Design the beam that carries one guide rail and the drive rack of a robot's floor track. It stands on six soles 1,060 mm apart and runs between end plates 5,810 mm apart. Heights count from the soles' top, widths from the rail's centreline. The rail is 53 mm wide, with 48 M14 screws 120 mm apart, centred on the beam's length, and its underside lies at 124. The rack's back lies 44 mm inward; its 42 M10 screws, 125.7 mm apart, run at height 38, and their row is centred 160 mm left of the beam's middle, as seen from the rack. Foot plates are welded on from outside, 40 mm out. The worst guide block presses down with 78 kN anywhere along the rail, and the rack takes 10.6 kN lengthwise. Welding pulls the frame out of line, and no machine can span it afterwards. Sixty are needed a year, for indoor use.

The load is a bending case: 78 kN midway between soles gives 78 × 1.06 / 4 = 20.7 kN m. A box section of 80 × 120 × 12 mm in S355 sees about 205 MPa at a rail screw's hole, even as a simple span.

The section is sawn to 5,810 mm. Its 80 mm width meets the foot plates on the outside and leaves 4 mm to the rack's back; its height leaves 4 mm under the rail. Both gaps are filled with cast resin, which takes up the welding error that no machine can remove.

The 12 mm wall also holds the threads, so no nuts are needed inside a closed beam: 48 M14 through the top and 42 M10 through the inner side. They are cut after welding, so that each row stays in line.

The model, in CadQuery:

```python
"""Rack beam. The origin is the middle of the beam, 60 above the soles' top; the rack's side looks to -y.
SOLE_Z, RAIL_BEAM_Z and RACK_SCREW_Z count from the floor."""

import math
import cadquery as cq


def row(count, pitch):
    return [(k - (count - 1) / 2) * pitch for k in range(count)]


BED_L = 5810  # between the end plates
SOLE_Z = 85
SOLE_T = 25
SOLE_TOP = SOLE_Z + SOLE_T
RAIL_BEAM_W = 80
RAIL_BEAM_H = 120
RAIL_BEAM_WALL = 12
RAIL_BEAM_R = 15
RAIL_BEAM_Z = SOLE_TOP + RAIL_BEAM_H / 2
RAIL_SCREWS = row(48, 120)
RACK_MODULE = 4
RACK_TEETH = 420
RACK_X, RACK_SCREW_Z, RACK_SCREWS = -160, 148, row(RACK_TEETH // 10, 10 * math.pi * RACK_MODULE)
RAIL_TAPS = [(x, 0) for x in RAIL_SCREWS]
RACK_TAPS = [(x, 0) for x in RACK_SCREWS]


def box_beam(wide, high, wall, r, length=BED_L):
    bore = (
        cq.Workplane("XY")
        .box(length, wide - 2 * wall, high - 2 * wall)
        .edges("|X")
        .fillet(r - wall)
    )
    return cq.Workplane("XY").box(length, wide, high).edges("|X").fillet(r).cut(bore)


beam = box_beam(RAIL_BEAM_W, RAIL_BEAM_H, RAIL_BEAM_WALL, RAIL_BEAM_R)

rail_taps = (
    cq.Workplane("XY", origin=(0, 0, RAIL_BEAM_H / 2))
    .pushPoints(RAIL_TAPS)
    .circle(14 / 2)
    .extrude(-RAIL_BEAM_WALL)
)
rack_taps = (
    cq.Workplane("XZ", origin=(RACK_X, -RAIL_BEAM_W / 2, RACK_SCREW_Z - RAIL_BEAM_Z))
    .pushPoints(RACK_TAPS)
    .circle(10 / 2)
    .extrude(-RAIL_BEAM_WALL)
)

result = beam.cut(rail_taps).cut(rack_taps)
```
